- Cross-member of a small aircraft's tailplane; the elevator hinges behind it.
- Datum: hinge line at the centre plane; x forward in the tailplane's plane, y sideways.
- Keep 0.4 mm ahead of the hinge line.
- A sprung carbon bow, 0.3 mm thick, forms the leading edge. It ends at x 0.6, y ±29.9, running inward and forward at 58° to the hinge line, and is glued to the spar's ends.
- Coil: 6.2 mm diameter, axis along x at y 0, reaching forward to x 2.0.
- Fin post: 0.5 mm thick, on the centre plane, leaning 10° back from square to the tailplane, passes through from x 5.2 to 9.7.
- Actuator plate: glued on top, x 0.4 to 4.9, y ±9.
- Worst load: the craft's whole weight, 0.03 N, on one tip at landing.
- Five a year; tail weight upsets the balance.

A landing on one tip bends the spar most at its middle, which is also where the coil and the fin post cut into it. So it is deepest there: the front edge is an arc that reaches x 8 at the centre and falls toward the tips.

The coil's notch ends at x 2.0 and the post's slot starts at x 5.08, which leaves 3.08 mm of wood between them. At 0.5 mm thick its modulus is 0.128 mm³, and 0.03 N × 29.5 mm gives 7 MPa. Cedar carries that along the grain, so the grain runs from tip to tip. The actuator plate adds some reserve.

A laser cuts it from veneer in one pass. The rear edge is straight, 0.49 mm ahead of the hinge line, level with the inner corners of the bow's ends; that keeps the 0.4 mm. The tips are trimmed to the bow's inner side, which gives the bow a seat to be glued to. The slot is open at the front, and the finished tailplane is lowered over the post.

The model, in CadQuery:

```python
"""Tail spar."""

from math import cos, radians, sin
import cadquery as cq

GLUE = 0.05  # play for glue, across the coil's notch and the post's slot
TAIL_X, TAIL_CHORD, TAIL_ANGLE, TAIL_HALF = -81.7, 25, 10, 29.5
FIXED_T, HINGE_GAP = 0.5, 0.4
TAIL_SPAR_W, TAIL_SPAR_TIP = 8, 1.6
BOW_D, BOW_RADII, BOW_TURNS = 0.3, (20, 83), (40, 18)
FIN_X = -77
COIL_D = 6.2
COIL_FRONT = 2
POST_REAR = FIN_X + HINGE_GAP
POST_SLOT = (POST_REAR - TAIL_X) / cos(radians(TAIL_ANGLE)) - 0.1


def bow_area(inset):
    """The area within a line that far inside the tailplane's leading edge, from tip to tip."""
    r1, r2 = (radius - inset for radius in BOW_RADII)
    front = TAIL_CHORD - BOW_D / 2 - inset
    turn = radians(BOW_TURNS[0])
    cx, cy = front - r1 + (r1 - r2) * cos(turn), (r1 - r2) * sin(turn)  # centre of the outer arc

    def outer(angle):
        return cx + r2 * cos(radians(angle)), cy + r2 * sin(radians(angle))

    joint = outer(BOW_TURNS[0])
    middle = outer(BOW_TURNS[0] + BOW_TURNS[1] / 2)
    tip = outer(BOW_TURNS[0] + BOW_TURNS[1])
    return (
        cq.Workplane("XY")
        .moveTo(tip[0], -tip[1])
        .threePointArc((middle[0], -middle[1]), (joint[0], -joint[1]))
        .threePointArc((front, 0), joint)
        .threePointArc(middle, tip)
        .close()
    )


inside = bow_area(BOW_D / 2).extrude(FIXED_T)
notch = cq.Workplane("XY").rect(2 * COIL_FRONT, COIL_D + GLUE).extrude(FIXED_T)
slot = (
    cq.Workplane("XY")
    .center(POST_SLOT + TAIL_SPAR_W / 2, 0)
    .rect(TAIL_SPAR_W, FIXED_T + GLUE)
    .extrude(FIXED_T)
)
spar = (
    cq.Workplane("XY")
    .moveTo(TAIL_SPAR_TIP, -TAIL_HALF)
    .threePointArc((TAIL_SPAR_W, 0), (TAIL_SPAR_TIP, TAIL_HALF))
    .lineTo(HINGE_GAP, TAIL_HALF)
    .lineTo(HINGE_GAP, -TAIL_HALF)
    .close()
    .extrude(FIXED_T)
    .intersect(inside)
    .cut(notch)
    .cut(slot)
)

result = spar
```
